- Beam of a rocking axle under a 275 kg robot. It joins two wheel drives and hangs on one central pivot.
- Datum: the middle of the beam. y runs along it, x away from the hull, z up.
- At each end a titanium ring, 150 outside and 106 inside, stands square to y with its inner face at y = ±165.
- A gearmotor 98 in diameter reaches in through each ring, almost to the middle.
- A hollow titanium pivot stub, 60 in diameter, enters from the hull side along x at y = 0, and the motor cables leave through it.
- Two rubber springs stand over the beam at y = ±100. Their free ends are at z = 53 and want about 4 mm of squeeze.
- Load: 3.4 kN on the axle, at the wheels, y = ±275. At full rock one wheel carries 3.1 kN of it, and the spring on that side pushes down with 7.5 kN.
- Wet and muddy. 80 a year.

The motors have to live inside, so the beam is a tube with a bore over 98, and its top has to stand near z = 57 to squeeze the springs. Standard 4 inch pipe, 114.3 × 6, does both: the bore is 102.3, which leaves 2 mm round the motors, and the crown stands at 57.

Strength is no issue. At full rock the loaded wheel bends the tube under the spring with 3.1 kN × 175 mm = 543 N m, and 543,000 / 52,500 mm³ gives 10 MPa, so even a hard kerb leaves ample margin.

Titanium grade 2 pipe welds to the titanium rings and stub and needs no care against rust inside. It is sawn square to 330, so both end rings seat flat.

The only other cut is a 60.2 mm hole through the hull-side wall. It lies at mid-height, where vertical bending stresses the wall least, and locates the stub for welding.

CAD program (CadQuery, mm):

```python
"""Axle tube."""

import cadquery as cq

SEAT_Y = 177
SEAT_T = 12
AXLE_D = 114.3
AXLE_WALL = 6
TRUNNION_BOSS = 60

tube = (
    cq.Workplane("XZ")
    .circle(AXLE_D / 2)
    .circle(AXLE_D / 2 - AXLE_WALL)
    .extrude(SEAT_Y - SEAT_T, both=True)
)
trunnion_hole = (
    cq.Workplane("YZ", origin=(-AXLE_D / 2, 0, 0))
    .circle((TRUNNION_BOSS + 0.2) / 2)
    .extrude(AXLE_D / 2)
)

result = tube.cut(trunnion_hole)
```
